A balancing cylinder pulls on a robot's link arm with up to 55 kN, and this part joins the two. The arm has an iron lug with a reamed 40 mm hole, 137 mm deep: from its outer face the first cheek is 51 mm thick, then comes a gap of 52 mm that holds the 48 mm wide inner ring of a needle bearing, also of 40 mm bore, and then the second cheek. All swinging has to happen in that bearing, so the part must neither turn nor creep out; a 6 mm plate fixed on the outer face offers two 9 mm holes for this, 20 mm apart about the hole's centre. It is fitted by hand with the arm upright and the cylinder not yet pumped up; once charged, the cylinder pulls about 28 kN in that position. The yearly need is 400.

With 40 mm fixed by lug and bearing, length and material are left to choose. I make it 130 mm long: it reaches 27 mm into the far cheek and stays clear of the hole's end. Half the pull on that short seat gives 27.5 kN / (26 × 40 mm) = 26 MPa, which iron bears easily.

Between the cheeks the pin bends. With 27 mm of each cheek at work, the moment is 27.5 kN × (39.5 − 12) mm = 760 Nm; on a section modulus of 6,280 mm³ the stress is 120 MPa. It comes back with every stroke, so I use 42CrMo4 and keep the middle free of grooves and cross holes.

It is turned to 39.99 mm, a sliding fit that goes in by hand, and 1 mm chamfers help it find the second cheek.

Two M8 threads, 17 mm deep, sit in the outer end, 10 mm either side of the centre. Screws through the plate stop the pin from turning and from moving out, and the same threads take a puller. The cylinder's pressure must be let off before the pin is drawn, or the rod flies free with 28 kN behind it.

The part in build123d (millimetres):

```python
"""Eye pin."""

import math
from functools import cache
from typing import NamedTuple
from build123d import *

ADD = Mode.ADD
CUT = Mode.SUBTRACT
PITCH = {3: 0.5, 4: 0.7, 5: 0.8, 6: 1, 8: 1.25, 10: 1.5, 12: 1.75, 16: 2, 20: 2.5, 24: 3}  # ISO 261
CLEAR = {3: 3.4, 4: 4.5, 5: 5.5, 6: 6.6, 8: 9, 10: 11, 12: 13.5, 16: 17.5, 20: 22, 24: 26}  # ISO 273


def top(z, x=0, y=0):
    return Plane((x, y, z), (1, 0, 0), (0, 0, 1))


def row(count, pitch, x=0):
    return [(x, (k - (count - 1) / 2) * pitch) for k in range(count)]


MIDDLE = [(0, 0)]


class Holes(NamedTuple):
    """Drilled into a face, to the drill's shoulder. With thread: tapped so deep, and d is the thread's size."""
    face: Plane
    spots: list
    d: float
    depth: float
    thread: float = 0
    fine: float = 0
    reamed: bool = False

    @property
    def pitch(self):
        return self.fine or PITCH[self.d]

    @property
    def drill(self):
        return round(self.d - self.pitch, 1) if self.thread else self.d - 0.3 * self.reamed


class Screws(NamedTuple):
    """Screws that stand in the tapped face, through a grip of other pieces. wall: the thread runs right through it."""
    face: Plane
    spots: list
    d: int
    length: int
    grip: float
    wall: float = 0
    kind: str = "Cap screw"

    @property
    def tapped(self):
        thread = math.ceil((self.wall or self.length - self.grip) + 2 * PITCH[self.d])
        return Holes(self.face, self.spots, self.d, thread + math.ceil((2 if self.wall else 3) * PITCH[self.d]), thread)

    def passing(self, face, wall):
        return Holes(face, self.spots, CLEAR[self.d], wall + 1)


lead_in = 0.5
eye_pin = 40
keeper_thick = 6
pin_screws = Screws(top(0), row(2, 20), 8, 20, keeper_thick)


def outline(corners):
    """A sketch from corners (x, y) or (x, y, radius)."""
    turning = sum(a[0] * b[1] - a[1] * b[0] for a, b in zip(corners, [*corners[1:], corners[0]]))
    with BuildSketch() as sketch:
        Polygon(*[c[:2] for c in (corners if turning > 0 else corners[::-1])], align=None)
        for radius in sorted({c[2] for c in corners if len(c) > 2 and c[2]}):
            wanted = [c[:2] for c in corners if c[2:] == (radius,)]
            fillet([v for v in sketch.vertices() if any(math.dist((v.X, v.Y), c) < 1e-4 for c in wanted)], radius)
    return sketch.sketch


def turned(profile, plane=Plane.XY, mode=ADD, spots=MIDDLE):
    """Revolves corners (radius, height) about the plane's normal, at each spot."""
    with BuildPart() as one:
        revolve(Plane.XZ * outline(profile), Axis.Z)
    add([plane.location * Pos(*spot) * one.part.solid() for spot in spots], mode=mode)


def drill(*patterns):
    for h in patterns:
        r, full = h.drill / 2, h.thread or (h.depth - 0.5) * h.reamed
        mouth = [(h.d / 2, 0.2), (h.d / 2, -full), (r, -full)] if full else [(r, 0.2)]
        turned([(0, 0.2), *mouth, (r, -h.depth), (0, -h.depth - r / math.tan(math.radians(59)))], h.face, CUT, h.spots)


def stepped(start, *steps, bore=0, edge=lead_in):
    """A shaft from z = start through steps (diameter, up to z), its ends chamfered."""
    points, z = [], start
    for d, end in steps:
        points += [(d / 2, z), (d / 2, end)]
        z = end
    (r0, _), (r1, _), r = points[0], points[-1], bore / 2
    inside = [(r + edge, z), (r, z - edge), (r, start + edge), (r + edge, start)] if bore else [(0, z), (0, start)]
    return [(r0 - edge, start), (r0, start + edge), *points[1:-1], (r1, z - edge), (r1 - edge, z), *inside]


eye_pin_length = 130
eye_pin_profile = stepped(-eye_pin_length, (eye_pin - 0.01, 0), edge=1)


def turned_part(profile, *holes):
    with BuildPart() as part:
        turned(profile)
        drill(*holes)
    return part.part


@cache
def make_eye_pin():
    return turned_part(eye_pin_profile, pin_screws.tapped)


def thread(male, d, pitch, start, end):
    return [{"male": male, "d": d, "pitch": pitch, "from": [0, 0, start], "to": [0, 0, end]}]


result = make_eye_pin()
```
